Each of a gripper's two fingers ends in a jaw that stays parallel while two pairs of links swing it. We need 80 jaws a year.

Zero is the driven links' pin, with y along the closed finger towards its tip and x away from the other jaw. The guiding links' pin is at (-10, 25). Both pins are 4 mm, fixed in the links, and turn in the jaw. The links leave a 10 mm gap for it. The plane where the two jaws meet is at x = -19.

A rubber pad of 32 x 24 x 2 mm is glued on, its 24 mm side along y from 31 to 55. Normal grip is 100 N at the pad's middle; if one finger takes the whole drive it is 250 N. Both are for closed fingers: the links swing out by up to 70 degrees, where the same drive presses 1 / cos 70° = 2.9 times as hard, so 250 N becomes 730 N. Sand and water reach the pins.

With the finger closed, the guiding links can only pull or push along y, 10 mm beside the driven links' pin. The grip acts 43 mm ahead of that pin, so 250 N on the pad becomes 250 x 43 / 10 = 1075 N at the pins. Over a 4.1 mm hole, 9.8 mm long, that is 27 MPa, and the pins turn there in sand. With the finger swung out by 70 degrees, the guiding links pull at a longer lever, and 730 N on the pad becomes 730 x 43 / (10 cos 70° + 25 sin 70°) = 1170 N at their pin, or 29 MPa. 7075-T6 is harder than 6061 and wears less, so the jaw is milled from it on three sides.

The body is 9.8 mm thick, which leaves 0.2 mm of play between the links. The stress beside the guiding links' pin stays under 15 MPa with the finger closed. At 70 degrees it reaches about 40 MPa, where 7075-T6 yields at about 500.

Ahead of the links the jaw widens to a 32 x 24 mm face for the pad. It is 3 mm thick at the edges and tapers back into the body, so the pad is backed over its whole area. The face lies at x = -16.9; with the pad on, each jaw stops 0.1 mm short of the meeting plane.

The model, in CadQuery:

```python
"""Jaw. About the driven links' pin, with y along the fingers; the pad faces -x."""

import math
import cadquery as cq

GRIP_M = 1
GRIP_WORM_D = 13
FINGER_TEETH = 25
FINGER_GAP = 10
CRANK_PIVOT = ((GRIP_WORM_D + GRIP_M * FINGER_TEETH) / 2, 164)
LINK_STEP = (-10, 25)
PAD_T = 2
PAD_L, PAD_W, PAD_START = 24, 32, 31


def wrap(*circles):
    """The outline of a band laid anticlockwise round circles (x, y, radius)."""
    normals = []
    for (x, y, r), (u, v, s) in zip(circles, circles[1:] + circles[:1]):
        normals.append(math.atan2(v - y, u - x) - math.acos((r - s) / math.hypot(u - x, v - y)))
    rim = lambda c, t: (c[0] + c[2] * math.cos(t), c[1] + c[2] * math.sin(t))
    band = cq.Workplane("XY").moveTo(*rim(circles[0], normals[-1]))
    for k, circle in enumerate(circles):
        start, end = normals[k - 1], normals[k]
        if k > 0:
            band = band.lineTo(*rim(circle, start))
        band = band.threePointArc(rim(circle, start + (end - start) % math.tau / 2), rim(circle, end))
    return band.close()


JAW_FACE, JAW_T = PAD_T + 0.1 - CRANK_PIVOT[0], FINGER_GAP - 0.2

arm = wrap(
    (0, 0, 5),
    (-5, PAD_START + 3, 3),
    (JAW_FACE + 3, PAD_START + 3, 3),
    (LINK_STEP[0] - 1, LINK_STEP[1] - 5, 4),
).extrude(JAW_T / 2, both=True)

pad = (
    cq.Workplane("XZ", origin=(0, PAD_START, 0))
    .polyline([
        (JAW_FACE, -PAD_W / 2),
        (JAW_FACE + 3, -PAD_W / 2),
        (-2, -JAW_T / 2 - 1),
        (-2, JAW_T / 2 + 1),
        (JAW_FACE + 3, PAD_W / 2),
        (JAW_FACE, PAD_W / 2),
    ])
    .close()
    .extrude(-PAD_L)
)

jaw = (
    arm.union(pad)
    .copyWorkplane(cq.Workplane("XY", origin=(0, 0, JAW_T / 2)))
    .pushPoints([(0, 0), LINK_STEP])
    .hole(4.1)
)

result = jaw
```
